- Seals a pipette's piston in its cylinder; any leak shows as a volume error.
- Cylinder bore 18.0 mm, smooth, greased. Piston 17.6 mm, with a groove: floor 15.0 diameter, 2.2 mm wide.
- Stroke up to 27 mm, both ways, many times an hour. Air at no more than 0.05 bar.
- Drag below 6 N: a spring of that force has to keep the drive free of slack.
- The seal may not shift in its groove when the piston reverses.
- Washed, steam-sterilised at 121 °C for 20 minutes, greased again. Replaceable by hand.
- 10,000 a year, without spares.

Low drag asks for little rubber on the bore, while a firm seat asks for plenty in the groove. So the section has two ends: a lip that seals and a heel that holds.

The lip is 18.4 mm across, with a land only 0.4 mm high; squeezed, it touches the bore over about 0.7 mm. Between groove floor and bore its 1.8 mm section is squeezed to 1.5 mm, 17%. Drag is estimated at 4.5 N, to be tested with the grease in use.

Behind the lip the section tapers to a heel of 16.4 mm, well clear of the bore. The ring is 2.4 mm wide in a 2.2 mm groove, so the flanks clamp it and it cannot shift at a reversal. Its 14.8 mm bore is stretched 0.2 mm on the groove floor, which closes the path underneath.

EPDM stands repeated steam, but mineral oil swells it, so the grease must be a silicone grease, at every regreasing too. The ring is compression moulded with the parting line at the lip's end face. That is the very edge of the sealing band, so flash must be trimmed cleanly.

CAD program (OpenSCAD, mm):

```openscad
// Seal.

$fn = 96;

seal_bore = 14.8;  // its heel is stretched on the groove's floor and clamped between the flanks
seal_d = 18.4;
seal_w = 2.4;

bore = seal_bore / 2;
heel = seal_bore / 2 + 0.8;
lip = seal_d / 2;

module seal() {
    rotate_extrude()
        polygon([
            [bore, 0],
            [lip, 0],
            [lip, 0.4],
            [heel, 1.4],
            [heel, seal_w],
            [bore, seal_w]
        ]);
}

seal();
```
